Each of a robot's two sprung wheels has a coil spring that needs a fixed seat at its top and a guide down its inside; with one per spring, that makes 240 a year. Heights run from the top of a fixed upright stud, 10 mm across, with an M5 thread down its axis: the spring, 23 mm outside and 19.4 mm inside, ends 27 mm above, and a rubber stop, 18 mm across, has its upper face 17 mm below. That stop rises against the seat with up to 128 N when the wheel is pushed up, the spring itself pushes with 35 N, and the wheel's arm can hang 16 mm lower at the spring while the unit is put together.

Seat, guide and backing for the stop all lie on one axis, so I turn them as one piece from 6061 bar.

The flange is 28 mm across and 4 mm thick, and covers the 23 mm spring. Below it an 18 mm guide runs 44 mm down, from the spring's top to the rubber. It leaves the spring 1.4 mm of play in diameter. Its lower 17 mm is counterbored to 10.2 mm and slips over the stud, which keeps the cap upright. The stud's end meets the floor of the counterbore just as the rim reaches the rubber, so the screw clamps metal on metal and does not crush the stop.

Inside its 0.5 mm chamfers the rim has about 128 mm2, so 128 N is only 1 MPa. A 5.5 mm hole passes the M5 screw. With the arm hanging, the spring is slack enough to press the cap down by hand until the screw bites.

CAD program (build123d, mm):

```python
"""Spring cap. It sits over the stud, and its rim backs the upper stop. With the arm dropped, it is pushed down on the spring until its screw bites.
The part's z = 0 is the underside of its flange, at the spring's top and 27 above the stud's; BASE_Z, SPRING_Z and STUD_TOP are heights above the floor."""

from build123d import *

LOW = (Align.CENTER, Align.CENTER, Align.MIN)
HIGH = (Align.CENTER, Align.CENTER, Align.MAX)
CLEAR = {3: 3.4, 4: 4.5, 5: 5.5, 6: 6.6, 8: 9}  # clearance holes; a hole at a screw's own diameter is tapped
LEAD_IN = 0.5
BASE_Z = 24
BASE_T = 10
BASE_TOP = BASE_Z + BASE_T
SPRING_Z = 60
SPRING_FITTED = 48
STUD_L = 47
BUMP_D = 18
BUMP_T = 4
SPRING_CAP = (28, 4)
CAP_SOCKET = 10.2


def holes(spots, d, depth=None, plane=Plane.XY):
    """Round holes at these spots of a plane: through all, or so deep."""
    with Locations(*[plane.location * Pos(*spot) for spot in spots]):
        Hole(d / 2, depth)


FLIP = Rot(180, 0, 0)
STUD_TOP = BASE_TOP + STUD_L
SPRING_GUIDE, CAP_SOCKET_L = SPRING_FITTED - BUMP_T, STUD_TOP - SPRING_Z - BUMP_T

with BuildPart() as cap:
    Cylinder(BUMP_D / 2, SPRING_GUIDE, align=HIGH)
    holes([(0, 0)], CAP_SOCKET, CAP_SOCKET_L, Plane(FLIP).offset(SPRING_GUIDE))
    chamfer(cap.edges().group_by(Axis.Z)[0], LEAD_IN)
    Cylinder(SPRING_CAP[0] / 2, SPRING_CAP[1], align=LOW)
    Hole(CLEAR[5] / 2)

result = cap.part
```
